This part joins a pool cleaner's inlet, chamber and underside.

Datum: floor point under the centre; x right, y forward, z up. The water axis starts at z = 50 and climbs forward at 44°; s runs up it, n is square to it, upward.

- Chamber: rim at s = 22.5, 78 mm outside, 73 inside, narrowing to 72.2 inside at s = 34.5, with a 6.1 mm notch on its upper side.
- Soft valve tube, from below: 50 mm flange, 6 thick, top face at s = 20; sealing ribs 42.8 mm across above it. 0.3 bar pulls it up with 42 N, and its own stretch when fitted with 15 N more: 57 N.
- Soft footpad: 133.4 mm rim bore, ledge at z = 27, side windows at y = 23.3 to 48.7 and −44.7 to −27.3. It must fit one way only.
- Skirt: 7 mm posts at (±50, ±20), z = 30.2, screwed from below.
- Shell screws: (s, n) = (5, 48), seats at x = ±14. These and the skirt's are 3.5 × 13 mm, thread-forming.
- Ballast: two bars, 15 × 62 × 10 mm, centred at (±38.6, 8, 36), loaded sideways.

Lifting: 50 N along the axis. Chlorinated water. 30,000 yearly.

Two directions meet here: a level flange and a waterway that leans at 44°. One ASA moulding holds both. It splits on the centre plane, with two cores along the water axis; the four skirt holes lie across those directions and are drilled afterwards.

The mouth is 51 mm wide at the seat and opens downward with its draft. The bore then steps in to 42 mm, which gives the tube's flange a 3.5 mm shoulder against the 57 N pull and squeezes its ribs by 0.4 mm a side.

A 12 mm spigot enters the chamber with a 0.1 mm gap for solvent cement. About 2,600 mm² of cement carry the 50 N lift at 0.02 MPa. A wedge key fits the notch and sets the angle.

The flange is 134 mm across and 4 mm thick in the middle, so the footpad stretches over it by 0.3 mm a side. Four ears enter the windows; the front pair is wider, so the pad fits one way. Slotted ribs hold the ballast, between end stops.

The part in CadQuery (millimetres):

```python
"""Foot. Mouth, valve tube's seat and the flange that carries skirt and footpad.

The origin lies on the water axis at the brief's z = 50; here z runs up s, and y is minus n.
The flange is drawn on the brief's datum, then moved."""

import math
import cadquery as cq

LEAN, AXIS_Z = 44, 50
AXIS = cq.Location((0, 0, AXIS_Z), (1, 0, 0), LEAN - 90)
WALL = 2.5
DRAFT = 1
DECK_Z = 48
PILOT_D = 2.8
CLEAR_D = 4
LUG_D = 8
LUG_X = 14
LUG_BASE = 16
LOW_SCREW = (5, 48)
RIB = 1.5
BALLAST_W, BALLAST_H, BALLAST_L, BALLAST_AT = 15, 10, 62, (38.6, 8, 36)  # one bar on each side of the mouth
CRADLE_Y, CRADLE_X, CRADLE_GAP, CRADLE_STOP_Z = (-10, 12), 44, 0.15, 34
POSTS = [(x, y) for x in (-50, 50) for y in (-20, 20)]
SEAT_S, SEAT_R, SEAT_L, MOUTH_R = 20, 21, 14, 25.5
CHAMBER_FROM = SEAT_S + WALL
CHAMBER_R = 39
SHOULDER_R = 34.5
SHOULDER_S = 160
SPIGOT_L, CEMENT = 12, 0.1
CLOCK_W = 6
CLOCK_L = 4
CLOCK_FLANK = 10
FLANGE_R, FLANGE_Z, FLANGE_T = 67, 27, 4
EAR_R, EAR_YS = 69.4, [(24, 48), (-44, -28)]  # the front ears are wider, so the footpad fits one way round only


def lean(height, degrees=DRAFT):
    """What a draft takes away over a height."""
    return height * math.tan(math.radians(degrees))


def turned(*points):
    """A solid of revolution about z from (radius, height) corners."""
    return cq.Workplane("XZ").polyline(points).close().revolve(360, (0, 0, 0), (0, 1, 0))


def peg(origin, direction, d, length, draft=DRAFT):
    """A round boss or core pin that stands on the origin and narrows by its draft."""
    return cq.Solid.makeCone(d / 2, d / 2 - lean(length, draft), length, cq.Vector(*origin), cq.Vector(*direction))


def block(origin, length, width, height, draft=DRAFT):
    """A rib or key that stands along x on the origin and narrows by its draft."""
    less = 2 * lean(height, draft)
    return (
        cq.Workplane("YZ", origin=origin)
        .rect(length, width)
        .workplane(offset=height)
        .rect(length - less, width - less)
        .loft(ruled=True)
    )


def flange_top(x):
    """The foot's flange thins toward its sides by its draft."""
    return FLANGE_Z + FLANGE_T - lean(abs(x))


def chamber_r(s):
    return CHAMBER_R + (SHOULDER_R - CHAMBER_R) * (s - CHAMBER_FROM) / (SHOULDER_S - CHAMBER_FROM)


def lug(s, n, root):
    """A screw boss across the centre plane, on a gusset that starts root from the water axis"""
    base = n - root
    return (
        cq.Workplane("YZ", origin=(0, -n, s))
        .polyline([(0, 1 - LUG_D / 2), (base, -LUG_BASE / 2), (base, LUG_BASE / 2), (0, LUG_D / 2 - 1)])
        .close()
        .extrude(WALL / 2 + 0.2, taper=3)
        .union(peg((0, -n, s), (1, 0, 0), LUG_D + 2 * lean(LUG_X), LUG_X))
        .cut(peg((LUG_X, -n, s), (-1, 0, 0), PILOT_D + 0.1, LUG_X - 1, 0.5))
        .mirror("YZ", union=True)
    )


def foot_mouth():
    """The waterway from under the flange to the valve tube's seat."""
    return turned((0, -80), (MOUTH_R + lean(SEAT_S + 80), -80), (MOUTH_R, SEAT_S), (SEAT_R + 0.5, SEAT_S), (SEAT_R, SEAT_S + 0.5),
                  (SEAT_R - 0.15, SEAT_S + SEAT_L), (0, SEAT_S + SEAT_L))


def clock_key():
    """The wedge on the foot's shoulder"""
    half, root = CLOCK_W / 2, CHAMBER_R - WALL - 1
    tip, top = half - lean(CLOCK_L, CLOCK_FLANK), CHAMBER_FROM + CLOCK_L
    return (
        cq.Workplane("XZ", origin=(0, -root, 0))
        .polyline([(-half, CHAMBER_FROM), (half, CHAMBER_FROM), (tip, top), (-tip, top)])
        .close()
        .extrude(WALL + 0.5)
    )


def cradles():
    """Ribs on the foot's flange: each bar slides into two slotted ones, between two stops, and the skirt's posts shut it in"""
    x, middle, z = BALLAST_AT
    draft, floor = 0.6, FLANGE_Z + 1
    thick = RIB + 2 * lean(CRADLE_X, draft)
    stops = [(middle + way * ((BALLAST_L + thick) / 2 + CRADLE_GAP), CRADLE_STOP_Z) for way in (1, -1)]
    ribs = cq.Workplane()
    for y, top in (*stops, *((y, z + BALLAST_H / 2 + WALL + 0.5) for y in CRADLE_Y)):
        ribs = ribs.union(block((0, y, (floor + top) / 2), thick, top - floor, CRADLE_X, draft))
    slot = (x - BALLAST_W / 2 - CRADLE_GAP, middle, z + CRADLE_GAP)
    ribs = ribs.cut(block(slot, BALLAST_L - 2, BALLAST_H + 2 * CRADLE_GAP, BALLAST_W, -draft))
    return ribs.mirror("YZ", union=True)


bore, top = CHAMBER_R - WALL - CEMENT, CHAMBER_FROM + SPIGOT_L
bore_top = chamber_r(top) - WALL - CEMENT

datum = cq.Workplane("XY", origin=(0, 0, FLANGE_Z))
flange = datum.circle(FLANGE_R).extrude(FLANGE_T + 1)
for rear, front in EAR_YS:  # four ears hook into the footpad's rim
    band = (
        datum.polyline([(-80, rear + 1), (0, rear - 1), (80, rear + 1), (80, front - 1), (0, front + 1), (-80, front - 1)])
        .close()
        .extrude(FLANGE_T + 1)
    )
    flange = flange.union(datum.circle(EAR_R).extrude(FLANGE_T + 1).intersect(band))
roof = (
    cq.Workplane("XZ")
    .polyline([(-80, FLANGE_Z), (80, FLANGE_Z), (80, flange_top(80)), (0, flange_top(0)), (-80, flange_top(80))])
    .close()
    .extrude(80, both=True)
)
posts = cq.Workplane("XY").pushPoints(POSTS).circle(CLEAR_D / 2).extrude(DECK_Z, both=True)
flange = flange.intersect(roof).union(cradles()).cut(posts)

above = datum.box(200, 200, 200, centered=(True, True, False))
foot = (
    turned((0, -80), (MOUTH_R + WALL + lean(SEAT_S + 80), -80), (MOUTH_R + WALL, SEAT_S - 0.4), (CHAMBER_R, SEAT_S), (CHAMBER_R, CHAMBER_FROM),
           (bore, CHAMBER_FROM), (bore_top, top - 0.6), (bore_top - 0.5, top), (bore_top - 1.6, top), (bore - 2.2, CHAMBER_FROM),
           (SEAT_R + 3.2, CHAMBER_FROM), (SEAT_R + 2.2, CHAMBER_FROM + 1), (SEAT_R + 1.9, SEAT_S + SEAT_L), (0, SEAT_S + SEAT_L))
    .intersect(cq.Workplane(obj=above.val().moved(AXIS.inverse)))
    .union(cq.Workplane(obj=flange.val().moved(AXIS.inverse)))
    .union(lug(*LOW_SCREW, MOUTH_R + 1))
    .union(clock_key())
    .cut(foot_mouth())
)

result = foot
```
